- Shell round the valve block of a hand-operated acid dispenser; 3,000 a year. A gloved hand turns the block by it, against 0.85 N·m, and the outlet arm hangs on it.
- Datum: the block's 37 mm shoulder and axis. Z is up, the arm at -X.
- Block: 34 mm across, with a 33.2 mm groove from Z 0 to 2, and a keyway at +X, 3 mm wide and 1.5 mm deep.
- At -X: a 15 mm valve flange at Z 28.5 and a 9.5 mm nipple collar at Z 17.5.
- At +X: a 20 mm vent cap at Z 24, its barbs catching 25.3 mm from the axis.
- Arm: hooks fill X -29.9 to -26.7 outside Y ±10.4, the lower pair from Z 13 to 24, the upper from Z 30.3. Lifting 3.5 mm must free them. Liquid pushes the arm off with 17 N.
- A nut 56 mm across starts at Z 49.3; inside the shell its 39 mm skirt reaches down to Z 39.5, and a 45 mm step to Z 48.
- Below, a collar 55.5 mm across ends at Z -0.3. It does not turn with the block, and the shell keeps it from lifting off.
- Acid splashes, 15 to 40 °C.

Two jobs shape this shell: turning the block and holding the arm. It stays outside the liquid, so it is injection moulded in polypropylene.

A hub snaps 0.4 mm into the block's groove. A 2.8 mm key, about 12 mm long below the vent hole, takes the turning load: 850 / 17 = 50 N on 12 x 1.35 mm, or 3 MPa. Two finger hollows, 3.7 mm deep, give the glove a hold. A 2 mm web ties hub to wall at their mid-height, where the fingers press.

Two rails at the front carry four lugs. Shared evenly, each takes 17 / 4 = 4.3 N on a 3 x 3.2 mm root, about 0.4 MPa in shear. The 2 mm rail behind the lug is loaded harder, as the hook pulls 2 mm off its middle: 4.3 x 2 = 8.6 N·mm on 3.2 x 2² / 6 = 2.1 mm³ is 4 MPa, and the pull itself adds 0.7 MPa. Polypropylene yields at about 30 MPa. A seat on each rail stops the arm's downward travel, and a 0.55 mm bump above the lower hook keeps it from riding up by itself.

The mould's halves open sideways and form hollows and lugs. Cores from above and below form the two sides of the web and meet at the hub's bead, so that it locks neither. Two pins form the front and rear openings, and the front one also the space between the rails, which the halves could not leave.

CAD program (CadQuery, mm):

```python
"""Block housing."""

import cadquery as cq

WALL = 2
PLAY = 0.3
BARB = 0.4
TAPER = 0.55  # degrees of draft on deep walls
BOTTLE_H = 225
JOURNAL_H = 8.5
BLOCK_D = 34
KEYWAY_W = 3
KEYWAY_DEPTH = 1.5
OUTLET_H, RETURN_H, VENT_H = 37, 26, 32.5
SIDE_X = 10
NIPPLE_COLLAR_D = 9.5
OUTLET_Z, RETURN_Z, VENT_Z = BOTTLE_H + OUTLET_H, BOTTLE_H + RETURN_H, BOTTLE_H + VENT_H
BODY_D, BODY_H, BODY_WALL, HUB_BEAD = 55.5, 48.6, 2.3, 2
HOLLOW_R, HOLLOW_DEPTH, KEYHOLE_D = 20.5, 3.7, 16
VENT_CAP_D = 20
BODY_Z = BOTTLE_H + JOURNAL_H
ARM_Z = 243
ARM_LIFT, RAIL_X, RAIL_Y, RAIL_W, RAIL_TOP = 3.5, -33, 8.2, 3.8, 24
HOOK_X, HOOK_T, HOOK_PLAY, LOWER_HOOK_TOP, DETENT_R, DETENT_H = -29.9, 3.2, 0.1, 14.5, 1.6, 0.55
HOOK_SEAT = RAIL_TOP - ARM_LIFT + PLAY


def prism(outline, z, height):
    """Extrudes a polygon upwards from that height."""
    return cq.Workplane("XY", origin=(0, 0, z)).polyline(outline).close().extrude(height)


def housing_openings():
    """A keyhole in front for discharge valve and return nipple, and a hole behind for the vent cap"""
    r = BODY_D / 2 + 1
    depth = r - SIDE_X - 2
    outlet = (
        cq.Workplane("YZ", origin=(-r, 0, OUTLET_Z - BODY_Z))
        .circle(KEYHOLE_D / 2)
        .extrude(depth, taper=1)
    )
    nipple = (
        cq.Workplane("YZ", origin=(-r, 0, RETURN_Z + 4 - BODY_Z))
        .slot2D(8 + NIPPLE_COLLAR_D + 1, NIPPLE_COLLAR_D + 1, 90)
        .extrude(depth, taper=1)
    )
    vent = cq.Solid.makeCone(
        VENT_CAP_D / 2, VENT_CAP_D / 2 + 0.2, depth,
        cq.Vector(SIDE_X + 2, 0, VENT_Z - BODY_Z), cq.Vector(1, 0, 0),
    )
    return outlet.union(nipple).union(vent)


def rail():
    """The arm's hooks drop behind two lugs, past a detent, on to a seat"""
    web, edge, back, root = RAIL_Y + WALL, RAIL_Y + RAIL_W, HOOK_X + HOOK_T + HOOK_PLAY, BODY_WALL - BODY_D / 2 + 0.5
    level = ARM_Z - BODY_Z
    bar = prism(
        [(root, RAIL_Y), (RAIL_X, RAIL_Y + 0.1), (RAIL_X, web), (back, web), (back, edge), (root + 1, edge)],
        level + ARM_LIFT, RAIL_TOP - ARM_LIFT,
    )
    for x, z, height in (
        (HOOK_X - HOOK_PLAY, ARM_LIFT, ARM_LIFT - PLAY),
        (HOOK_X - HOOK_PLAY, HOOK_SEAT, ARM_LIFT - PLAY),
        (back, HOOK_SEAT - WALL, WALL),
    ):
        bar = bar.union(prism([(RAIL_X, web), (x, web), (x, edge), (RAIL_X, edge)], level + z, height))
    detent = cq.Solid.makeCone(
        DETENT_R, 0.3, DETENT_H,
        cq.Vector(HOOK_X + HOOK_T / 2, web, level + LOWER_HOOK_TOP + DETENT_R - 0.4), cq.Vector(0, 1, 0),
    )
    return bar.union(detent)


r, hub, web = BODY_D / 2, BLOCK_D / 2, VENT_Z - BODY_Z
inner, hollow = r - BODY_WALL, r + HOLLOW_R - HOLLOW_DEPTH
outside = (
    cq.Workplane("XY").circle(r).extrude(BODY_H)
    .edges("<Z").fillet(0.5)
    .edges(">Z").fillet(1.3)
)
piece = (
    cq.Workplane("XZ")
    .polyline([
        (inner + 0.3, 0), (r + 1, 0), (r + 1, BODY_H), (inner + 0.3, BODY_H), (inner, web + 1), (hub + 0.35, web + 1), (hub + 0.05, HUB_BEAD),
        (hub - BARB, HUB_BEAD), (hub - BARB, HUB_BEAD - 0.8), (hub + 0.2, 0), (hub + WALL, 0), (hub + WALL + 0.3, web - 1), (inner, web - 1),
    ])
    .close()
    .revolve(360, (0, 0, 0), (0, 1, 0))
)

# finger hollows and the wall behind them
hollows = cq.Workplane("YZ").pushPoints([(hollow, web), (-hollow, web)])
piece = (
    piece
    .union(hollows.circle(HOLLOW_R + WALL).extrude(BODY_D / 2, both=True))
    .cut(hollows.circle(HOLLOW_R).extrude(BODY_D / 2, both=True))
    .intersect(outside)
)

bar = rail()
piece = piece.union(bar).union(bar.mirror("XZ"))

# the key swivels the block
key = (
    cq.Workplane("XY", origin=(hub, 0, HUB_BEAD))
    .rect(2 * KEYWAY_DEPTH - PLAY, KEYWAY_W - 0.2)
    .extrude(web, taper=TAPER)
)
result = piece.union(key).cut(housing_openings())
```
